On the right side of a tracked mower three road rollers turn on M12 bolts, and this part holds the outer ends of those bolts and shields the rollers from falling grass and knocks. With y astern and z up from the ground, the bolts lie at y -130, 68 and 365, all at z 103; the sleeves it bears on end 36 mm outboard of the rollers' mid-plane, and the rollers are 126 in diameter and 32 wide. It has to stay between z 60 and z 290, where the track's guide lugs pass, may see 450 N at one bolt when half the machine rests on a single roller, works in mud and stones, and is needed 300 times a year.

The part is a long, lightly loaded strap that must not flap or rattle. I cut it by laser from 4 mm S235 and fold the top edge inward. At 450 N a 12 mm bolt presses on 4 mm of plate with only 9 MPa, so stiffness matters more than strength.

The fold gives that stiffness over 620 mm of length. Its flange reaches 28 mm inboard from the outer face with its top at z 192, so its underside clears the rollers' tops, at z 166, by 22 mm. It also roofs the outer edge of the rollers.

Three 13 mm holes take the bolts, and nothing else holds the plate, so it comes off with three nuts. The lower edge runs at z 78 near the bolts and is scooped up to z 108 and 118 between them, which lets mud fall out. The outline is broken by 0.3 mm before powder coating.

The part in FreeCAD (millimetres):

```python
"""Right track plate."""

from math import sin, tan
import FreeCAD as App
import Part
from FreeCAD import Vector

CLEARANCE = {3: 3.4, 4: 4.5, 5: 5.5, 6: 6.6, 8: 9, 10: 11, 12: 13}  # holes for screws
EDGE_BREAK = 0.3  # brushed by hand on the open cut edges of long sheet pieces
TREAD_H = 16
CARCASS = 10
RAIL_H = 14
ROLLER_R = 63
RAIL_Z = TREAD_H + CARCASS + RAIL_H
ROLLERS = [(y, RAIL_Z + ROLLER_R) for y in (-130, 68, 365)]
PLATE_T = 4
PLATE_BEND = 5
PLATE_TOP = 192
PLATE_BOTTOM = 78
PLATE_FLANGE = 28


def rounded(corners):
    """A closed wire through corners (u, v) or (u, v, radius)."""
    points, stops = [Vector(c[0], c[1], 0) for c in corners], []
    for k, (corner, p) in enumerate(zip(corners, points)):
        if len(corner) == 2:
            stops.append([p])
            continue
        a = (points[k - 1] - p).normalize()
        b = (points[(k + 1) % len(points)] - p).normalize()
        half, r = a.getAngle(b) / 2, corner[2]
        stops.append([p + a * (r / tan(half)), p + (a + b).normalize() * (r / sin(half) - r), p + b * (r / tan(half))])
    edges = []
    for k, stop in enumerate(stops):
        if len(stop) == 3:
            edges.append(Part.Arc(*stop).toShape())
        edges.append(Part.LineSegment(stop[-1], stops[(k + 1) % len(stops)][0]).toShape())
    return Part.Wire(edges)


def outline(*corners):
    """A face with these corners, some of them rounded."""
    return Part.Face(rounded(corners))


def right_plate_blank():
    """Its outer face lies on x = 0; the top is folded inward over the rollers."""
    front, back, knee = -142, 478, PLATE_TOP - PLATE_T - PLATE_BEND - 6

    # upright web, drawn as (y, z)
    web = outline((front, knee), (-162, PLATE_BOTTOM + 4, 5), (-80, PLATE_BOTTOM, 30), (-42, 108, 40), (4, 108, 40), (44, PLATE_BOTTOM, 30), (160, PLATE_BOTTOM, 30),
                  (205, 118, 45), (265, 118, 45), (320, PLATE_BOTTOM, 30), (440, PLATE_BOTTOM, 16), (back, 160, 20), (back, knee))
    web.Placement = App.Placement(Vector(0, 0, 0), App.Rotation(Vector(1, 1, 1), 120))
    plate = web.extrude(Vector(PLATE_T, 0, 0))
    for y, z in ROLLERS:
        plate = plate.cut(Part.makeCylinder(CLEARANCE[12] / 2, PLATE_T, Vector(0, y, z), Vector(1, 0, 0)))

    # bend and flange, drawn as (x, z)
    fold = outline((0, knee), (PLATE_T, knee), (PLATE_T, PLATE_TOP - PLATE_T, PLATE_BEND), (PLATE_FLANGE, PLATE_TOP - PLATE_T),
                   (PLATE_FLANGE, PLATE_TOP), (0, PLATE_TOP, PLATE_BEND + PLATE_T))
    fold.Placement = App.Placement(Vector(0, back, 0), App.Rotation(Vector(1, 0, 0), 90))
    return plate.fuse(fold.extrude(Vector(0, front - back, 0))).removeSplitter()


blank = right_plate_blank()
t = PLATE_T

# the sheet's broad faces, and the edges where its cut faces meet them
skins, cuts = [], []
for face in blank.Faces:
    if 2 * face.Area > t * sum(edge.Length for edge in face.Edges):
        skins.append(face)
    else:
        cuts.extend(face.Edges)
edges = [edge for face in skins for edge in face.OuterWire.Edges if any(edge.isSame(cut) for cut in cuts)]

result = blank.makeChamfer(EDGE_BREAK, edges)
Part.show(result)
```
